A robot's turret turns on a fixed base. This part hangs under the turret and ends the turn mechanically if the drive overruns.

- Datum: the turret's underside where this part sits, left as cast, and the vertical axis.
- Turret interface: two M8 threads, 17 deep, 150 mm out and 26 mm to either side of the centre line; between them a reamed 16 mm bore, 15 deep, at radius 148.
- It strikes a tongue on the base, 12 mm wide, from radius 146 to 184 and from 21 to 64 mm below the datum. At zero the tongue is diametrically opposite.
- Contact between 172° and 175° of turn, both ways.
- The tongue folds at about 25 kN; this part must not fold first.
- The base's deck is 64 mm below the datum and must not be touched.
- Workshop air, painted surroundings. 200 a year.

The blow is sideways and 25 kN, so the part is a thick post on a foot, milled in one piece from C45 and painted.

The post is 24 mm across at radius 160. It touches the 12 mm tongue when asin(18/160) = 6.5° remain, which is at 173.5°. It reaches 49 mm down, covers 28 mm of the tongue's height and clears the deck by 15.

The force acts about 25 mm below the 10 mm foot, which makes 625 N m. A 24 mm round section folds at 24³/6 x 305 MPa = 703 N m. Its skin yields before that, so the dog is changed after a full-speed crash.

A 16 mm spigot takes the shear at 25,000/201 = 124 MPa; the screws hold the twist. The foot is 74 mm long in the direction of the blow. From its edge to the far screw is 63 mm, so that M8 sees 875 N m / 0.063 m = 14 kN and is of class 12.9.

The part in CadQuery (millimetres):

```python
"""The turret's stop dog, drawn upside down: z = 0 is the turret's underside, and z points down.

The origin lies 150 mm out from the vertical axis, and x points towards that axis.
"""

import cadquery as cq

CLEAR = {3: 3.4, 4: 4.5, 5: 5.5, 6: 6.6, 8: 9, 10: 11, 12: 13.5, 16: 18}
PLAY = 0.04

DOG_BOLT_Y = 26
DOG_SPIGOT_X, DOG_SPIGOT_D, DOG_SPIGOT_L = 2, 16, 14  # it takes the blow off the screws
DOG_T, DOG_H, DOG_D, DOG_POST_X = 10, 49, 24, -10

plate = (
    cq.Workplane("XY")
    .center(-6, 0)
    .rect(36, 74)
    .extrude(DOG_T)
    .edges("|Z")
    .fillet(8)
    .faces(">Z")
    .workplane(origin=(0, 0, DOG_T))
    .pushPoints([(0, -DOG_BOLT_Y), (0, DOG_BOLT_Y)])
    .hole(CLEAR[8])
)
post = cq.Workplane("XY").center(DOG_POST_X, 0).circle(DOG_D / 2).extrude(DOG_H)
spigot = (
    cq.Workplane("XY")
    .center(DOG_SPIGOT_X, 0)
    .circle((DOG_SPIGOT_D - PLAY) / 2)
    .extrude(-DOG_SPIGOT_L)
)

result = plate.union(post).union(spigot)
```
